A UAV's lift boom hangs from two 14 mm posts that stand on the web of its folded aluminium beam. That web is only 1.5 mm thick and needs reinforcing on both faces where the posts are screwed on. Two booms, so four pieces per aircraft and 400 a year.

Datum is the point midway between the posts, with y along the boom. The posts stand at y ±35, each held by an M5 screw through everything. With one rotor at full thrust one post pulls with up to 860 N, and the other pushes with up to 980 N. The beam is 57 mm wide inside, with 4 mm corner radii.

A battery monitor is screwed on below with two M3 screws at x ±17, y 0. Its four 5 mm power leads and one thin wire go up through the web at the datum, in a bundle 18 mm across. Salt air.

A post pulling on the bare web would bend it across the beam's 57 mm width. On the strip round one screw hole, 860 N gives well over 1,000 MPa in 1.5 mm sheet. With a 4 mm plate bonded to each face the stack is 9.5 mm thick, and the same load gives about 36 MPa. Beside the plate the bare web has only 4.5 mm left to span, and sees about 180 MPa. At the post that pushes, the two figures rise to about 41 and 210 MPa. The web is 6061-T6 like the plate, and yields near 275 MPa.

I laser-cut the plate from 6061-T6, tumble it and anodise it. The same piece goes above and below the web. It is 48 mm wide, which just fits the flat between the beam's inner corner radii. It is 98 mm long, so 14 mm of metal remains beyond each post's centre.

There are 5.5 mm holes for the post screws and 3.4 mm holes for the monitor's. A 22 mm hole in the middle passes the leads with 2 mm to spare all round. It lies midway between the posts, away from both screws. But 2 mm won't keep power leads off a bare metal edge in a boom that shakes, and a chafed lead would short on the beam. So before the leads go in, I have a nylon bush glued into the hole, one to each boom. It runs through all 9.5 mm of the stack, with a 1 mm wall and a 26 mm flange on top, which clears the heads of the monitor's screws by about 1 mm. That leaves the bundle 1 mm all round.

The model, in build123d:

```python
"""Pylon plate. One is bonded on each face of the beam's web.

The origin is the boom's middle; the point midway between the posts lies at y 20."""

from build123d import *

BOND = 0.1
M3_CLEAR = 3.4
M5_CLEAR = 5.5
BOOM_Y = 120
PYLON_T = 4
POST_Y = (105, 175)
MONITOR = dict(size=(40, 44, 16), y=20, screws=17, way=22, socket=14)  # of the lift batteries; its charging socket looks down


def rounded(points, radius, grow=0):
    """A polygon with round corners, grown all round."""
    with BuildSketch() as sketch:
        Polygon(*points, align=None)
        if grow:
            offset(amount=grow, kind=Kind.INTERSECTION)
        fillet(sketch.vertices(), radius)
    face = sketch.face()
    return face if face.normal_at().Z > 0 else -face


def span_rectangle(x0, x1, y0, y1, radius=3):
    return rounded([(x0, y0), (x1, y0), (x1, y1), (x0, y1)], radius)


def pairs(*features):
    return [(side * x, *rest) for x, *rest in features for side in (1, -1)]


POST_AT = [y - BOOM_Y for y in POST_Y]
MONITOR_SCREWS = pairs((MONITOR["screws"], MONITOR["y"]))
PYLON_HOLES = [(0, MONITOR["y"], MONITOR["way"]), *((0, y, M5_CLEAR) for y in POST_AT), *((x, y, M3_CLEAR) for x, y in MONITOR_SCREWS)]
outline = span_rectangle(-24, 24, POST_AT[0] - 14, POST_AT[1] + 14, 4)
thickness = PYLON_T
tenons = ()
slots = ()
windows = ()
bores = PYLON_HOLES  # a nylon bush with a 1 mm wall lines the leads' hole

with BuildPart() as piece:
    with BuildSketch():
        add(outline if outline.faces()[0].normal_at().Z > 0 else -outline.faces()[0])
        for x, y, width, height in tenons:
            with Locations((x, y)):
                Rectangle(width, height)
        for x, y, width, height in slots:
            with Locations((x, y)):
                Rectangle(width + 2 * BOND, height + 2 * BOND, mode=Mode.SUBTRACT)
        for x, y, width, height in windows:
            with Locations((x, y)):
                RectangleRounded(width, height, min(12, width / 3, height / 3), mode=Mode.SUBTRACT)
        for x, y, d in bores:
            with Locations((x, y)):
                Circle(d / 2, mode=Mode.SUBTRACT)
    extrude(amount=thickness / 2, both=True)

result = piece.part
```
